A climbing flipper has a toothed belt round two wheels. Between the wheels, stair edges push the belt inward, and it needs backing on both straight runs. We use 120 of these a year.

Origin: the hub wheel's axis, x toward the tip wheel 284 mm away. The belt's inner face runs on radii of 75 mm at the hub and 97.3 mm at the tip; its teeth reach 5 mm further in. Flanges on the wheels reach 77 and 99.3 mm, and the tip wheel shifts by 2 mm for tensioning.

Sideways, from the robot's middle: an inner plate at 168 mm, the belt from 171 to 199 mm, an outer beam at 202 mm. The belt goes on from outside, before the wheels' outer flanges and the outer beam. Two aluminium posts, 14 mm thick, join plate and beam at x = 105 and 160 mm.

One flipper may carry 470 N. Mud and water get in. The robot works in explosive gas, so plastic parts here must have a surface resistance under 1 GΩ and be earthed.

The shape is two straight runners, ribs, a web and two bosses in one piece. Sintering it from carbon-filled PA12 needs no tool, and the powder supports every overhang. Plain PA12 won't do: it insulates, and a belt that rubs on it can charge it until it sparks. The filled grade must measure under 1 GΩ on the finished part, which is earthed through the aluminium posts.

The runners are 4 mm thick and follow the belt 0.5 mm behind its tooth tips, so they carry it only when something pushes. They reach from x = 55 to 215 mm, which keeps them clear of both wheels' flanges.

A 3 mm web joins the runners near the belt's middle, and a 3 mm rib at each post takes the load straight across. The web is cut back round both wheels, with 2 mm to spare beyond the tip wheel's shift.

Between the ribs, the web, the runners and the inner plate close a pocket 15 mm deep, which without a drain would hold about 0.12 litres of water. So the web has four 8 mm holes in that pocket's corners, at x = 113 and 152 mm and 66 mm to each side of the centre line. They drain it with the flipper level or upright, down to about 5 ml that stays below their edges.

Bosses with 14.4 mm bores slip over the posts. They take up 33.6 of the 34 mm between plate and beam, so no screws are needed. Sintering holds only about 0.3 mm, and a boss as long as the posts could come out long and keep the beam off them; this one stays at least 0.1 mm short. The guide can slide sideways by 0.1 to 0.7 mm, but its bores still rest on the posts, which earth it.

A lip along the inner edge stands 2 mm over the belt's inner face and, with the guide against the inner plate, 0.5 mm beside it. The outer edge has none, because the belt slides on from there. If the guide slides outward until its lip meets the belt, the belt pushes it back.

CAD program (FreeCAD, mm):

```python
"""Belt guide. Runners behind both straight runs of the flipper belt."""

import math

import FreeCAD as App
import Part
from FreeCAD import Vector

HUB_R = 75
TIP_R = 97.3
FLIPPER, FLIPPER_BELT, TENSIONER_THROW = 284, (171, 199), 2
INNER_PLATE = (166, 168)
OUTER_BEAM = (202, 212)
BELT_FLOAT = 0.5
BOSS_PLAY = 0.4  # a sintered boss may come out 0.3 long, and must not keep the beam off its posts
FLANGE_RISE = 2
COVER_HUB_R = HUB_R + FLANGE_RISE
COVER_TIP_R = TIP_R + FLANGE_RISE

BEAM_POSTS = [(105, 0), (160, 0)]
DRAINS = [(x, s * 66) for x in (113, 152) for s in (1, -1)]  # in the corners of the pocket between the ribs


def taper(ra, rb, low, high):
    """The stretch from x = 55 to 215 between the tangents of the hub and tip circles."""
    x0, x1 = 55, 215
    lean = math.acos((ra - rb) / FLIPPER)
    y0, y1 = [(ra - x * math.cos(lean)) / math.sin(lean) for x in (x0, x1)]
    points = [Vector(x0, -y0, low), Vector(x1, -y1, low), Vector(x1, y1, low), Vector(x0, y0, low)]
    return Part.Face(Part.makePolygon(points + points[:1])).extrude(Vector(0, 0, high - low))


def discs(points, r, low, high):
    return [Part.makeCylinder(r, high - low, Vector(x, y, low)) for x, y in points]


def drilled(z, points, d, depth):
    return discs(points, d / 2, z - depth, z)


low, high = INNER_PLATE[1], FLIPPER_BELT[1] - 1
walls = taper(HUB_R - 5.5, TIP_R - 5.5, low, high).cut(taper(HUB_R - 9.5, TIP_R - 9.5, low, high))
ribs = []
for x, _ in BEAM_POSTS:
    reach = HUB_R - 7 + (TIP_R - HUB_R) * x / FLIPPER
    ribs.append(Part.makeBox(3, 2 * reach, high - low, Vector(x - 1.5, -reach, low)))

high = FLIPPER_BELT[0] - BELT_FLOAT
lips = taper(COVER_HUB_R, COVER_TIP_R, low, high).cut(taper(HUB_R - 9.5, TIP_R - 9.5, low, high))

web_low, web_high = sum(FLIPPER_BELT) / 2 - 2, sum(FLIPPER_BELT) / 2 + 1
web = taper(HUB_R - 5.5, TIP_R - 5.5, web_low, web_high)
web = web.cut(discs([(0, 0)], HUB_R + 3, web_low, web_high)[0])
web = web.cut(discs([(FLIPPER, 0)], TIP_R + TENSIONER_THROW + 2, web_low, web_high)[0])

posts = discs(BEAM_POSTS, 10, INNER_PLATE[1], OUTER_BEAM[0] - BOSS_PLAY)

guide = web.multiFuse([walls, lips] + ribs + posts).removeSplitter()
holes = drilled(OUTER_BEAM[0], BEAM_POSTS, 14.4, 40)
holes += drilled(web_high, DRAINS, 8, 3)  # through the web
for hole in holes:
    guide = guide.cut(hole)

result = guide.removeSplitter()
Part.show(result)
```
